We need a cross rib for the side bays of a transport robot's chassis. It ties the main beam to the side wall, 136 mm apart, and stands on the floor plate. Measure y from the beam's face and z from the floor plate.

- The wall's top flange begins at z = 144.
- In some positions two runs of roller chain pass through, one centred between y = 48 and 60, the other at y = 80, each 8 mm wide, from z = 17 to 34 with the connecting link.
- Seven trunk cables of up to 7 mm pass at y = 118, stacked from z = 71 to 116. In one position some of them lie further in, down to y = 75. Their rubber edge grommet fits an opening of 84 x 64 mm with 12 mm corners.
- At y = 42, z = 8 an M6 screw pushes a chain idler lengthwise, with up to 2.5 kN. Only one position uses it.

The wall passes about 1.5 kN of vertical load back to the beam through the rib. Indoor use. 1,200 a year.

The rib is a flat plate with openings, so it is laser-cut from 6 mm S355, which welds to beam, wall and floor. It fills the 136 mm bay and is 140 mm high, 4 mm short of the wall's flange.

The chain slot is 76 x 24 mm, from z = 15 to 39. That leaves 2 mm under the chain and 5 mm over its connecting link. The cable window is 84 x 64 mm with 12 mm corners, centred at y = 85, z = 92, so the cable stack clears the grommet near the wall. A 21 mm bridge remains between the two openings, and 9 mm beside the wall.

Where slot and window lie above each other, 52 mm of height is left: 1,500 N / (52 x 6) = 5 MPa of mean shear. The strips round the openings also bend, and that weighs more. Even if the 21 mm bridge bore the whole load over the 55 mm where the openings overlap, it would see 1,500 x 27.5 / (6 x 21² / 6) = 94 MPa, about a quarter of the yield strength of S355.

The M6 hole goes into every rib, so one part serves all six places. It is tapped in the flat plate, before welding: afterwards the floor plate, 8 mm below its axis, leaves a tap holder no room to turn. A screw in the thread keeps weld spatter out. The screw's 2.5 kN is 125 MPa on its 20 mm² stress area.

The model, in OpenSCAD:

```openscad
// Side rib, in the robot's coordinates: the beam's face is at y = 230, the top of the floor plate at z = 30.

$fn = 96;

COVER_T = 3;
STRIP_Z = 181;
PAN_Z = 25;
PAN_T = 5;
FLOOR_Z = PAN_Z + PAN_T;
FRAME_TOP = STRIP_Z - COVER_T;
WELL_Y = 222;
BEAM_T = 8;
WALL_T = 4;
CROSS_T = 6;
BAY_Y0 = WELL_Y + BEAM_T;  // the side bay, between main beam and side wall
BAY_Y1 = 366;
RIB_WINDOW = [84, 64];
RIB_WINDOW_R = 12;
TRUNK_WINDOW_AT = [315, 122];
SCREW_Y = 280;
CHAIN_WAY_TOP = 69;
RIB_CHAIN_SLOT = [76, 24];
IDLER_Y = 272;
TAKE_UP_Z = 38;
IDLER_BORE = 6;

module slot(size) {
    hull()
        for (side = [-1, 1])
            translate([side * (size[0] - size[1]) / 2, 0])
                circle(d = size[1]);
}

module rounded_rectangle(size, r) {
    offset(r = r)
        square([size[0] - 2 * r, size[1] - 2 * r], center = true);
}

module rib() {
    rotate([90, 0, 90])
        linear_extrude(height = CROSS_T, center = true)
            difference() {
                translate([BAY_Y0, FLOOR_Z])
                    square([BAY_Y1 - BAY_Y0, FRAME_TOP - WALL_T * 2 - FLOOR_Z]);
                translate([SCREW_Y + 10, CHAIN_WAY_TOP - RIB_CHAIN_SLOT[1] / 2])  // for the chain
                    slot(RIB_CHAIN_SLOT);
                translate(TRUNK_WINDOW_AT)
                    rounded_rectangle(RIB_WINDOW, RIB_WINDOW_R);
                translate([IDLER_Y, TAKE_UP_Z])
                    circle(d = IDLER_BORE);
            }
}

rib();
```
